- An air piston lifts one end of this part; the other pulls down a latch.
- Datum: the pivot's centre, a Ø4 pin in a fork slot 5.2 mm wide whose floor is 6 mm below.
- Forward: the piston's flat crown, 25 mm away and 5.5 below, rises 6 mm with up to 251 N. From 10 mm forward, a slot 8 mm wide, floor 1 mm below the pivot, leads to its Ø16 mouth.
- Backward: the latch's cross pin, Ø5, lies 20 mm away and 5 below. It ends 3 mm short of the part's middle plane; the latch body's side is 7 mm from that plane. It must drop 4.5 mm, untouched at rest.
- A return spring, Ø10 outside and 7.6 inside, pushes up 11.2 mm behind the pivot, with its top 2.5 mm above it: 41 to 52 N.
- Turning pins pass 9.5 mm above the pivot.
- 200 a year.

The body is 5 mm thick to suit the fork, so it ends 2.5 mm from its middle plane and misses the cross pin, which stops at 3. I widen only the last 5 mm into a pad that reaches 6.5 mm sideways. It covers 3.5 mm of the pin, close to the latch body, and clears that body by 0.5.

The pad rests 0.2 mm above the pin, so the latch can reach its own stop. The arms are 25 and 20 mm, and 6 mm of piston lowers the pin by 4.8. A round nose of 2.5 mm radius rolls on the crown.

Between pad and hub the lever arches over the return spring, with a nub that enters the coil. Its highest point is 8 mm above the pivot, under the passing pins. With the latch jammed at 8 bar the arch is worst loaded beside the hub: 4.8 Nm on 5 × 5.5 mm, about 190 MPa in bending. The pin's 290 N, some 4.75 mm off the middle plane, also twist it with 1.4 Nm, 47 MPa in shear; together that makes about 207 MPa. That suits 42CrMo4, milled and nitrided for the rubbing faces. The bore is Ø4.04.

The part in build123d (millimetres):

```python
"""Release lever, lying on its side: the origin is the pivot's centre, X runs forward to the piston, Y up, and the pad reaches toward -Z."""

import math
from collections import namedtuple
from build123d import *

SMALL_EDGE = 0.25
ROOT_R = 1.6
RUN_PLAY = 0.04
GAP = 0.5  # clearance to the latch body and the slot's floor
FEED_Y = 45
INDEX_D = 109
LATCH_X = -INDEX_D / 2
CARRIER_W = 24
CROSS_PIN_D = 5
CROSS_PIN_Z = 22.5
Spring = namedtuple("Spring", "d wire coils free fitted")
LEVER_X = -35.5
BOSS_D = 30
BOSS_SLOT_Z = 26.5
PISTON_Z = 11.5
PISTON_H = 10.5
PIVOT_Y, PIVOT_Z, PIVOT_D = 20, 27.5, 4
LEVER_T, LEVER_HUB_R, LEVER_NOSE_R, LEVER_NOSE_H, LEVER_TIP_L, LEVER_TIP_H, LEVER_BACK_H = 5, 4.5, 2.5, 1.5, 23, 7, 8
LEVER_PAD_L, LEVER_SLACK = 5, 0.2  # the pad rests clear of the cross pin, so that the latch reaches its stop
RETURN_SPRING, RETURN_Y, RETURN_Z, NUB_W, NUB_H = Spring(10, 1.2, 7.5, 27.5, 17.5), 8.8, 12.5, 3, 2.5
CROWN_Z = PISTON_Z + PISTON_H
NOSE_Y, NOSE_DROP = FEED_Y - PIVOT_Y, PIVOT_Z - CROWN_Z - LEVER_NOSE_R
LEVER_NECK_Y, LEVER_NECK_Z = NOSE_Y - BOSS_D / 2 - 2 * GAP, BOSS_SLOT_Z + GAP - PIVOT_Z
LEVER_SEAT_Z, LEVER_PAD_Z = RETURN_Z + RETURN_SPRING.fitted - PIVOT_Z, CROSS_PIN_Z + CROSS_PIN_D / 2 + LEVER_SLACK - PIVOT_Z
LEVER_REACH = LEVER_X - LATCH_X - CARRIER_W / 2 - GAP


def tan(angle):
    return math.tan(math.radians(angle))


def from_below(z=0):
    """A face that looks down, for holes drilled upward."""
    return Location((0, 0, z), (180, 0, 0))


def half_section(*points):
    """The (radius, z) outline of a turned shape."""
    with BuildSketch(Plane.XZ) as section:
        with BuildLine():
            Polyline(*points, close=True)
        make_face()
    return section.sketch


def plain_hole(d, depth, edge=SMALL_EDGE, lead_angle=45):
    """A hole with a chamfered mouth, at the current locations."""
    with BuildPart(mode=Mode.PRIVATE) as cutter:
        revolve(half_section((0, 0), (d / 2 + edge, 0), (d / 2, -edge / tan(lead_angle)), (d / 2, -depth), (0, -depth)), Axis.Z)
    add(cutter.part, mode=Mode.SUBTRACT)


def lever_profile():
    """The lever from the side, about its pivot: the pad, an arch with a nub for the return spring, the hub and the nose."""
    pad_end, nub_y, neck = LEVER_PAD_L - LEVER_TIP_L, RETURN_Y - PIVOT_Y, (LEVER_NECK_Y, LEVER_NECK_Z)
    with BuildSketch() as profile:
        Polygon(
            (-LEVER_TIP_L, LEVER_PAD_Z), (pad_end, LEVER_PAD_Z), (pad_end, LEVER_SEAT_Z), (-LEVER_HUB_R, LEVER_SEAT_Z), (-LEVER_HUB_R, -LEVER_HUB_R / 2),
            (-LEVER_HUB_R / 2, -LEVER_HUB_R), (LEVER_HUB_R / 2, -LEVER_HUB_R), neck, (NOSE_Y, LEVER_NECK_Z), (NOSE_Y + LEVER_NOSE_R, -NOSE_DROP),
            (NOSE_Y + LEVER_NOSE_R, LEVER_NOSE_H), (0, LEVER_BACK_H), (nub_y, LEVER_BACK_H), (-LEVER_TIP_L, LEVER_PAD_Z + LEVER_TIP_H), align=None,
        )
        with Locations((NOSE_Y, -NOSE_DROP)):
            Circle(LEVER_NOSE_R)
        with Locations((nub_y, LEVER_SEAT_Z)):
            Rectangle(NUB_W, 2 * NUB_H)
        for corner in (neck, (NOSE_Y - LEVER_NOSE_R, LEVER_NECK_Z), (NOSE_Y + LEVER_NOSE_R, LEVER_NOSE_H)):
            fillet(profile.vertices().sort_by_distance(corner)[0], ROOT_R)
        fillet([v for v in profile.vertices() if abs(v.Y - LEVER_SEAT_Z) < 1e-4], ROOT_R)
    return profile.sketch


# The piston lifts its round nose; its pad reaches over to the latch body's side and presses the cross pin down close to it
with BuildPart() as lever:
    extrude(lever_profile(), -LEVER_REACH)
    split(bisect_by=Plane.YZ.offset(LEVER_PAD_L - LEVER_TIP_L), keep=Keep.BOTTOM)
    extrude(lever_profile(), LEVER_T / 2, both=True)
    with Locations((0, 0, LEVER_T / 2), from_below(-LEVER_T / 2)):
        plain_hole(PIVOT_D + RUN_PLAY, LEVER_T / 2)

result = lever.part
```
